The lever's end swings on a hardened 12.65 mm pin, and I don't want that pin working directly in cast iron. Please design the lining for the eye.

The arm is ductile iron, 16 mm thick, and its end is rounded to 15.5 mm radius about the pin's axis. Bore the eye to whatever suits you. The clevis fork straddles the arm with a 17.5 mm gap, so nothing may stand out of the arm's faces. The pin pushes with up to 18.5 kN, always from much the same side, while the joint turns through as much as 29° at each brake application. Expect road salt and little grease. We fit it on a bench press and need 60,000 a year.

A load of 18.5 kN on a 12.65 mm pin over 16 mm of length is 91 MPa, with small swings and poor lubrication. That calls for a hard surface, so I use bearing steel 100Cr6, turned from tube, hardened, then ground inside and out.

The bushing takes the arm's full 16 mm and ends flush with it. Its outside is 16.06 mm for a 16 mm eye: 0.06 mm of interference holds it, and up to 7.5 mm of iron remains round the eye. The wall is 1.6 mm, backed by the arm between its tapered ends.

The bore is 12.8 mm, 0.15 mm over the pin. Pressing can close it by 0.06 mm at most, so the pin still turns. Both ends taper by 0.4 mm over 1 mm of length, so the bushing starts straight in the press whichever way round it is picked up.

CAD program (CadQuery, mm):

```python
"""Bushing."""

import cadquery as cq

ARM_HALF = 8
BUSH_D = 16
BUSH_BORE = 12.8
BUSH_TIGHT = 0.06

r, bore, h = (BUSH_D + BUSH_TIGHT) / 2, BUSH_BORE / 2, ARM_HALF

result = (
    cq.Workplane("XZ")
    .polyline([(bore, -h), (r - 0.4, -h), (r, 1 - h), (r, h - 1), (r - 0.4, h), (bore, h)])
    .close()
    .revolve(360, (0, 0, 0), (0, 1, 0))
)
```
